Please design the scuff cover for the left flank of a small wheeled carrier, from its front corner back to the rear tyre. It takes scrapes so that the body doesn't.

Datum: the floor under the carrier's centre; x left, y rearward, z up.

- Body: flat side at x 172, front face at y −310, vertical corner R30. Usable height is z 86 to 264.
- Front tyre: inner face at x 190, round y −132.
- Axle housing: 50 mm across, fixed, sticking out at y −132, z 108. The body's side has a round-topped notch for it, 90 mm wide, centred on it and open below. The body lifts straight up past it with this cover on.
- Rear tyre: begins at y 52, outside x 180.
- Fixing is only from inside the body, by M3 screws at z 130 and y −255 and 25, and at z 225 and y −255, −115 and 25. No heads outside.

Knocks, dust, wet cloths. 200 a year.

The cover is a shallow tray, open toward the body, which suits vacuum forming. I use 2 mm ABS and 3° of draft on the walls, and trim the rim to the body's own shape so that it closes on the flat side and round the front corner. At the corner the front wall runs on to x 156 (`panel_nose_in`), where the trim meets the body. If it stopped at x 165, it would stand about 3 mm off the body and let dust in behind. Beside the housing the lower rim crosses the body's notch, and stays open there for 18 mm on each side.

The outer face is at x 184, 12 mm off the body. Behind the wall that leaves 10 mm, room for bonded standoffs at the five screw points, so the outside has no holes. A raised pad of 90 × 60 mm faces the front tyre and stands 3 mm further out, which still leaves 3 mm to the rubber.

In height it runs from 110 to 245. The lower edge has a notch of 27 mm radius round the housing. It clears it by 2 mm and is open below, so the body lifts away. The tail ends at y 46, about 6 mm ahead of the rear tyre.

The model, in FreeCAD:

```python
"""Left panel. Vacuum formed; its rim is trimmed to the shell."""

import math
import FreeCAD as App
import Part
from FreeCAD import Vector

body_w, body_l, body_r = 344, 620, 30
shell_z0 = 72
shell_z1 = 270
deep_draft = 3
panel_z0, panel_z1, panel_out, panel_wall, panel_edge = 110, 245, 184, 2, 3.5
panel_nose, panel_nose_out, panel_nose_in, panel_bend, panel_tail = -305, 178, 156, -265, 46
panel_pad, panel_pad_z, panel_pad_proud, panel_notch = (90, 60, 6), 145, 3, 54
front_y, front_d = -132, 216
front_z = front_d / 2
plate_in = 150


def panel_plan():
    """The panel seen from above, with sharp corners."""
    lean = math.tan(math.radians(deep_draft)) * (panel_out - plate_in)
    nose = Vector(panel_nose_out, panel_nose, 0)
    tail = Vector(panel_out, panel_tail, 0)
    bend = Vector(panel_out, panel_bend, 0)
    lines = Part.makePolygon([
        nose,
        Vector(plate_in, panel_nose - lean, 0),
        Vector(plate_in, panel_tail + lean, 0),
        tail,
        bend,
    ])
    # the arc leaves the straight side at the bend, tangent to it
    dx, dy = panel_out - panel_nose_out, panel_bend - panel_nose
    radius = (dx ** 2 + dy ** 2) / (2 * dx)
    half = math.asin(dy / radius) / 2
    middle = Vector(panel_out - radius + radius * math.cos(half), panel_bend - radius * math.sin(half), 0)
    arc = Part.Arc(bend, middle, nose).toShape()
    return Part.Face(Part.Wire(lines.Edges + [arc]))


def panel_body(inset=0):
    """The panel's outside, or with inset its hollow."""
    lean, z0, z1 = math.tan(math.radians(deep_draft)) * (panel_out - plate_in), panel_z0 + inset, panel_z1 - inset
    inner_x = plate_in + inset + 1

    plan = panel_plan()
    if inset:
        plan = plan.makeOffset2D(-inset)
    body = plan.extrude(Vector(0, 0, shell_z1))
    corners = [
        e for e in body.Edges
        if e.BoundBox.ZLength > 1 and e.CenterOfMass.x > inner_x and abs(e.CenterOfMass.y - panel_bend) > 1
    ]
    body = body.makeFillet(panel_edge + 1 - inset, corners)

    section = Part.Face(Part.makePolygon([
        Vector(plate_in, -body_l, z0 - lean),
        Vector(panel_out + 1, -body_l, z0),
        Vector(panel_out + 1, -body_l, z1),
        Vector(plate_in, -body_l, z1 + lean),
        Vector(plate_in, -body_l, z0 - lean),
    ]))
    body = body.common(section.extrude(Vector(0, 2 * body_l, 0)))

    ends = sorted(body.Faces, key=lambda f: f.CenterOfMass.z)
    rim = [e for e in ends[0].Edges + ends[-1].Edges if e.CenterOfMass.x > inner_x]
    body = body.makeFillet(panel_edge - inset, rim)

    # the pad is rooted in the body and its proud part slopes at 45 degrees
    (w, h, r), back = panel_pad, inset * math.tan(math.pi / 8)
    w, h, r = w - 2 * back, h - 2 * back, r - back
    top = panel_out - inset + panel_pad_proud
    depth = panel_wall + panel_pad_proud
    pad = Part.makeBox(depth, w, h, Vector(top - depth, front_y - w / 2, panel_pad_z - h / 2))
    pad = pad.makeFillet(r, [e for e in pad.Edges if e.BoundBox.XLength > 1])
    pad = pad.makeChamfer(panel_pad_proud, [e for e in pad.Edges if e.CenterOfMass.x > top - 0.01])
    return body.fuse(pad).removeSplitter()


panel = panel_body().cut(panel_body(panel_wall))
panel = panel.cut(Part.makeBox(panel_nose_in, 2 * body_l, shell_z1 + 10, Vector(0, -body_l, 0)))

shell = Part.makeBox(body_w, body_l, shell_z1 - shell_z0, Vector(-body_w / 2, -body_l / 2, shell_z0))
shell = shell.makeFillet(body_r, [e for e in shell.Edges if e.BoundBox.ZLength > 1])
panel = panel.cut(shell)

notch = Part.makeCylinder(
    panel_notch / 2,
    panel_out + panel_pad_proud - plate_in,
    Vector(plate_in, front_y, front_z),
    Vector(1, 0, 0),
)
panel = panel.cut(notch)

result = panel.removeSplitter()
Part.show(result)
```
